Each finger of a robot gripper is driven by a fork that straddles two cranks. This part is the hinge between them. Distances are from the finger's middle plane, the same on both sides.

- Crank bushes: polymer, 4 mm bore, from 10.1 to 13.1 mm.
- Fork link bushes: polymer, 4 mm bore, from 13.55 to 16.55 mm. The links' outer faces are at 16.8 mm.
- The fork pushes with up to 207 N, shared by its two links, while the hinge swings through up to about 85°.
- What lies outside the links must stay within a 10 mm circle and 3 mm of their faces.
- A depot must be able to take the hinge apart with hand tools and use it again.
- Three per gripper, 600 a year.

Taking it apart often rules out riveting, so this is a headed pin with an E-clip. One pin right through the finger keeps both cranks in line.

The bushes set the diameter: 3.94 mm runs freely in 4 mm. Each side carries 103 N about 3.5 mm from its support, which bends the pin with roughly 60 MPa. The bushes see 103 / (4 × 3) = 9 MPa. Stainless 420, bought hardened to at least 600 MPa yield, gives a hard, rust-free surface for the polymer.

Between head and clip there are 33.9 mm, 0.3 mm more than over the links, so the fork can't bind. The head is 7 mm wide and only 0.8 mm thick. The clip's groove is 3.2 mm in diameter and lies outside the links, where the pin carries no bending. It is turned from bar and grooved in one set-up, and the head is faced in a second.

The model, in FreeCAD:

```python
"""Fork pin. z = 0 is the underside of its head, 16.95 mm from the finger's middle plane with the pin centred; the shank points along -z."""

import FreeCAD as App
import Part
from FreeCAD import Vector

LEAD_IN = 0.3
PLAY = 0.05
PIN_PLAY = 0.06  # of a finger's pins, in their 4 mm bores
END_PLAY = 0.3
PIN_D, PIN_HEAD_D, PIN_HEAD_T, PIN_TAIL = 4, 7, 0.8, 1
CLIP_GROOVE_D = 3.2
CLIP_T = 0.6
PIN_CENTRE_D = 2  # the dimple in each head
FORK_T = 2.5
FORK_IN = 14.3
FORK_GRIP = 2 * (FORK_IN + FORK_T) + END_PLAY


def section(profile):
    """A turned piece's half section from its (radius, z) corners."""
    points = [Vector(r, 0, z) for r, z in profile]
    return Part.Face(Part.makePolygon(points + points[:1]))


def turned(profile):
    part = section(profile).revolve(Vector(0, 0, 0), Vector(0, 0, 1), 360)
    return Part.makeSolid(part.Shells[0])


def clip_end(grip, play=PLAY):
    """A pin's shank along -z from its shoulder, with the groove for an E-clip."""
    r, groove, end = (PIN_D - play) / 2, grip + CLIP_T + PLAY, grip + CLIP_T + PLAY + PIN_TAIL
    return [(0, -end), (r - LEAD_IN, -end), (r, LEAD_IN - end), (r, -groove), (CLIP_GROOVE_D / 2, -groove), (CLIP_GROOVE_D / 2, -grip), (r, -grip), (r, 0)]


def pin_profile(grip, play=PIN_PLAY):
    """A headed pin."""
    r, centre, shank = PIN_HEAD_D / 2, PIN_CENTRE_D / 2, clip_end(grip, play)
    return [*shank, (r, 0), (r, PIN_HEAD_T - 0.2), (r - 0.2, PIN_HEAD_T), (centre, PIN_HEAD_T), (0, PIN_HEAD_T - centre)]


FORK_PIN_PROFILE = pin_profile(FORK_GRIP)


def make_fork_pin():
    return turned(FORK_PIN_PROFILE)


result = make_fork_pin()
Part.show(result)
```
